A gripper's hook swings through 190° to nudge cartons into line, and this side piece carries its undriven end. From the pivot, with x outward and y up while the hook is raised, a flanged bush of 14 mm outside, 10 mm long under its flange, runs on a fixed pin. The hook's aluminium blade, 6 mm thick and 220 mm high, butts against the piece's face; its centre is at (76, 164) and its top leans outward by 4°. Cartons push back with about 70 N at 250 mm from the pivot. The hook should be light, since it is stopped at both ends of every swing. Eight hundred pieces a year.

The forces are small: 70 N at 250 mm makes about 17 N m. What counts is a good seat for the bush, a firm joint to the blade and little weight.

I cut the cheek from 5052-H32 plate, which welds well to an aluminium blade. At 10 mm thick it takes the bush's whole length, and the 14 mm hole is reamed after cutting.

The outline is a belt round five circles. A 22 mm radius surrounds the pivot. The outer edge then climbs close to the blade's line, so most of the blade's end meets metal. The plate carries on to 326 mm, above the blade, and a further corner lies inboard at (−96, 77).

A rounded triangular window takes out weight. The limb beside it is still about 45 mm wide at mid-height, and 17 N m on that alone gives 5 MPa.

The model, in build123d:

```python
"""Hook cheek, with the hook raised. x and y run from the middle of the gripper's flange, so the pivot lies at (360, -392); the blade butts against the face at z = 10."""

import math
from build123d import *

HOOK_PIVOT, HOOK_T, HOOK_PIN = (360, -392), 10, 12
HOOK_OUTLINE = [(*HOOK_PIVOT, 22), (416, -335, 16), (423, -215, 18), (428, -82, 16), (264, -315, 18)]
HOOK_WINDOW = [(376, -330, 8), (388, -205, 8), (315, -310, 8)]


def outline(circles, inset=0, z=0):
    """The face inside a belt laid round the circles."""
    rims = [(Vector(x, y, z), r - inset) for x, y, r in circles]
    if len(rims) == 1:
        return Face(Wire.make_circle(rims[0][1], Plane(rims[0][0])))
    normals = [math.atan2((q - p).Y, (q - p).X) - math.acos((r - s) / (q - p).length) for (p, r), (q, s) in zip(rims, rims[1:] + rims[:1])]
    on = lambda rim, a: rim[0] + Vector(math.cos(a), math.sin(a)) * rim[1]
    edges = []
    for k, rim in enumerate(rims):
        a, b = normals[k - 1], normals[k]
        sweep = (b - a) % math.tau if rim[1] > 0 else -((a - b) % math.tau)
        edges += [Edge.make_three_point_arc(on(rim, a), on(rim, a + sweep / 2), on(rim, b)), Edge.make_line(on(rim, b), on(rims[(k + 1) % len(rims)], b))]
    return Face(Wire(edges))


def hook_cheek_blank():
    with BuildPart() as blank:
        extrude(outline(HOOK_OUTLINE), HOOK_T, dir=(0, 0, 1))
        extrude(outline(HOOK_WINDOW), HOOK_T, dir=(0, 0, 1), mode=Mode.SUBTRACT)
    return blank.part


with BuildPart() as cheek:
    add(hook_cheek_blank())
    with Locations(HOOK_PIVOT):
        Hole(HOOK_PIN / 2 + 1)

result = cheek.part
```
